- Lets a rigger turn a camera head's axis by hand with the power off, since its worm gear can't be driven backwards.
- Sits on the 10 mm worm shaft. Datum: the end of a spacer, 20 mm across, that the collar butts against. A belt pulley starts 25 mm from there.
- The shaft has a flat, 0.5 mm deep, from 10 to 34 mm.
- Reached through a window 19 mm wide, whose outer face is about 18 mm from the shaft's axis.
- Turning an unbalanced camera takes about 0.4 N m at this shaft.
- An M5 × 5 set screw is stocked for it. Bare fingers, indoors. Two per head, 40 a year.

A thumb in the window rolls the collar round, so it should fill the space that it has. It is 24 mm long, which leaves 1 mm before the pulley, and 20 mm across to match the spacer. At a 10 mm radius, 0.4 N m takes 40 N from the thumb, along the surface. A smooth collar won't do for that: at a friction of about 0.4 the thumb would have to press with 100 N, and it slips first. So the collar has a straight knurl of 1 mm pitch: 63 grooves, 0.4 mm deep, which run out in the chamfers. It is 20 mm across its crests, and these are dull, with flats 0.2 mm wide. With that grip it is slow work, but possible.

The M5 set screw sits 17 mm from the spacer's end, well within the flat. In a wall of 5 mm its outer end lies half a millimetre below the crests, deeper than the grooves, so it doesn't catch the skin. The ends are chamfered by 1 mm for the same reason.

The bore is reamed to 10.03 mm, so the collar runs true at speed. Stainless 303 stays bright under damp fingers, shows up in a dark window, and turns easily from bar.

The model, in CadQuery:

```python
"""Hand collar. z runs along the shaft towards the pulley; the spacer's end lies at z = 76."""

import cadquery as cq

JOURNAL_D = 10
COLLAR_X, COLLAR_D, COLLAR_L = 76, 20, 24
KNURL_GROOVES, KNURL_DEPTH = 63, 0.4  # 1 mm pitch; flats 0.2 wide stay on the crests

collar = (
    cq.Workplane("XY", origin=(0, 0, COLLAR_X))
    .circle(COLLAR_D / 2)
    .extrude(COLLAR_L)
    .edges("%CIRCLE")
    .chamfer(1)
    .faces(">Z")
    .workplane()
    .hole(JOURNAL_D + 0.03)
)

knurl = (  # a straight knurl, for the thumb's grip
    cq.Workplane("XY", origin=(0, 0, COLLAR_X))
    .polarArray(COLLAR_D / 2, 0, 360, KNURL_GROOVES)
    .polygon(4, 2 * KNURL_DEPTH)  # one corner points inwards and cuts a 90 degree groove
    .extrude(COLLAR_L)
)

bore = cq.Workplane("YZ", origin=(0, 0, COLLAR_X + 17)).circle(5 / 2).extrude(COLLAR_D / 2)

result = collar.cut(knurl).cut(bore)
```
